At each end of a servo motor's magnet rotor there must be metal that can be drilled away to balance it for 5000 rpm. The part sits on a steel shaft seat of 26.04 mm and must stay tight up to about 120 °C. The front one fills a 4 mm space between a 31 mm shaft shoulder and the rotor core. Magnets end at it or just short of it, between 44 and 52 mm diameter, and their flux mustn't be shorted. The whole rotor passes through a 54 mm bore at assembly. The need is 40,000 a year.

Steel would carry flux from magnet to magnet, so the plate is aluminium, 6061-T6, turned from tube and parted off.

Aluminium lets go of a steel shaft as it warms. On 26 mm the difference is about 0.03 mm over 100 K. I bore the plate to 25.97 mm, which gives 0.07 mm of interference when cold and leaves about 0.04 mm when hot.

The outside is 50 mm. That covers most of the magnets' ends and stays 2 mm clear of the bore all round as the rotor goes in. With 4 mm of thickness there is enough to drill: a 5 mm hole, 3 deep to the tip of a 118° drill, at a radius of 21 mm removes 0.11 g, or 2.2 g mm, and leaves 1 mm over the core. The 3 mm mustn't be taken at full diameter, as the point reaches 1.5 mm further and would come through. All edges have 0.5 mm chamfers, so the plate starts squarely on its seat from either side.

CAD program (CadQuery, mm):

```python
"""Balance plate."""

import cadquery as cq

LEAD = 0.5  # lead-in chamfers
CORE_SEAT_D = 26
BALANCE_D = 50
BALANCE_T = 4
BALANCE_BORE = CORE_SEAT_D - 0.03  # tighter than the core, as aluminium lets go when it is hot


def make_ring(bore, outside, height):
    return cq.Workplane("XY").circle(outside / 2).circle(bore / 2).extrude(height)


result = make_ring(BALANCE_BORE, BALANCE_D, BALANCE_T).edges("%CIRCLE").chamfer(LEAD)
```
